This tool hangs in a press brake's upper clamp and folds sheet into 90 degree V dies. Datum: the corner where the tang's back face meets the shoulder.

- Tang: 13 mm thick, 30 mm up; clamped front and back.
- Holder: flat seat behind the tang, with a sharp edge at the datum; pressure under 60 MPa.
- Safety hook: slot in the tang's front, 8 to 9 mm high, 3 to 4 mm deep, upper wall 12 to 14 mm above the datum.
- Nose: 86 mm down, 7 mm back; inside corners of 0.5 mm radius or less.
- Bottoming dies: V up to 12 mm.
- Like segments butt at 100 mm pitch, matched within 0.02 mm.
- Closed bends to clear, inside sizes: front leg 20 mm with 12 mm return; back leg 40 mm with 35 mm flange.
- Load: 49 kN along the nose, factor 3 on yield in the body.
- Oily, sometimes damp workshop; 1,000 a year.

The force should run straight from seat to nose. A body 26 mm wide leaves 11.9 mm of shoulder bearing, centred over the nose, at 49,000/(11.9 × 100) = 41 MPa. A 1.5 mm undercut in the root clears the holder's sharp edge and the grinding wheel.

The flanges set the hollows. In front, a throat of 16 mm radius and a 45 degree slope pass a 13.7 mm return. Behind, a 7 mm deep arc passes a 41 mm flange. The 9 mm neck sees 109 MPa and the 19 mm section at the arc 111 MPa, against a yield of at least 650 MPa.

A thousand a year doesn't pay for a forging die, so the punch is milled from quenched and tempered 42CrMo4 flat bar, with one section end to end. Taking the full load alone, the 0.25 mm nose would flatten at core hardness, so the tip is induction hardened to about 54 HRC. Tang, shoulder, tip, front and ends are then ground, with the set in one row for the match. Oil keeps off rust without coating the datum faces.

CAD program (OpenSCAD, mm):

```openscad
// Punch. x runs back from the front face, y along the bend, z up from the nose.
// The brief's datum is the corner at x = TANG_W, z = HEIGHT.

$fn = 360;

LENGTH = 100;
WIDTH = 26;
HEIGHT = 86;                // working height, nose to shoulder
TANG_W = 13;                // Euro punch tang, for a Euro clamp
TANG_H = 30;
BEND_OFFSET = 7;            // Euro punch: bend line behind the tang's back face
UNDERCUT_W = 1.5;           // in the tang's root: clears grinding wheel and holder's edge
UNDERCUT_D = 0.5;
UNDERCUT_ANGLE = 45;
GROOVE_W = 8.5;             // takes the clamp's safety hook
GROOVE_D = 3.5;
GROOVE_DROP = 17;           // top of the tang to the groove
TIP_ANGLE = 90;
NOSE_R = 0.25;
LIP = 5;                    // flat between shoulder and back relief
RELIEF_H = 49.5;            // back relief, clears bent flanges
RELIEF_D = 7;
NECK = 9;
THROAT_R = 16;              // front relief, clears return flanges
THROAT_Z = 17;
SLOPE = 45;                 // from the front face into the throat
TOP = HEIGHT + TANG_H;
GROOVE_Z = TOP - GROOVE_DROP - GROOVE_W / 2;
BEND_X = TANG_W + BEND_OFFSET;
FLANK = TIP_ANGLE / 2;
APEX_Z = NOSE_R - NOSE_R / sin(FLANK);  // where the flanks would meet
RELIEF_R = pow(RELIEF_H, 2) / (8 * RELIEF_D) + RELIEF_D / 2;
RELIEF_X = WIDTH - RELIEF_D + RELIEF_R;
RELIEF_Z = HEIGHT - LIP - RELIEF_H / 2;
THROAT_X = WIDTH - NECK - THROAT_R;
BLEND_X = THROAT_X + THROAT_R * cos(SLOPE);     // the slope is tangent to the throat
BLEND_Z = THROAT_Z + THROAT_R * sin(SLOPE);
SLOPE_Z = BLEND_Z + BLEND_X / tan(SLOPE);
NOSE_STEPS = 24;
eps = 0.01;

// Height of the tip's flank at x.
function flank_z(x) = APEX_Z + abs(x - BEND_X) / tan(FLANK);

// Nose, from the front flank to the back flank
nose = [for (i = [0 : NOSE_STEPS])
    let (a = 180 + FLANK + i * (180 - TIP_ANGLE) / NOSE_STEPS)
    [BEND_X + NOSE_R * cos(a), NOSE_R + NOSE_R * sin(a)]];

module section() {
    difference() {
        // Body with tip, shoulder and tang
        polygon(concat(nose, [
            [WIDTH, flank_z(WIDTH)], [WIDTH, HEIGHT], [TANG_W, HEIGHT],
            [TANG_W, TOP], [0, TOP], [0, flank_z(0)]
        ]));

        // Undercut between tang and shoulder, with a round floor
        translate([TANG_W, HEIGHT])
            rotate(UNDERCUT_ANGLE)
                hull()
                    for (x = [UNDERCUT_W / 2, 3 * UNDERCUT_W / 2])
                        translate([x - UNDERCUT_D, 0])
                            circle(d = UNDERCUT_W);

        // Safety groove
        translate([-eps, GROOVE_Z - GROOVE_W / 2])
            square([GROOVE_D + eps, GROOVE_W]);

        // Back relief
        translate([RELIEF_X, RELIEF_Z])
            circle(r = RELIEF_R);

        // Throat and the slope into it
        translate([THROAT_X, THROAT_Z])
            circle(r = THROAT_R);
        polygon([[-eps, THROAT_Z], [BLEND_X, BLEND_Z], [-eps, SLOPE_Z + eps / tan(SLOPE)]]);
    }
}

translate([0, LENGTH, 0])
    rotate([90, 0, 0])
        linear_extrude(height = LENGTH)
            section();
```
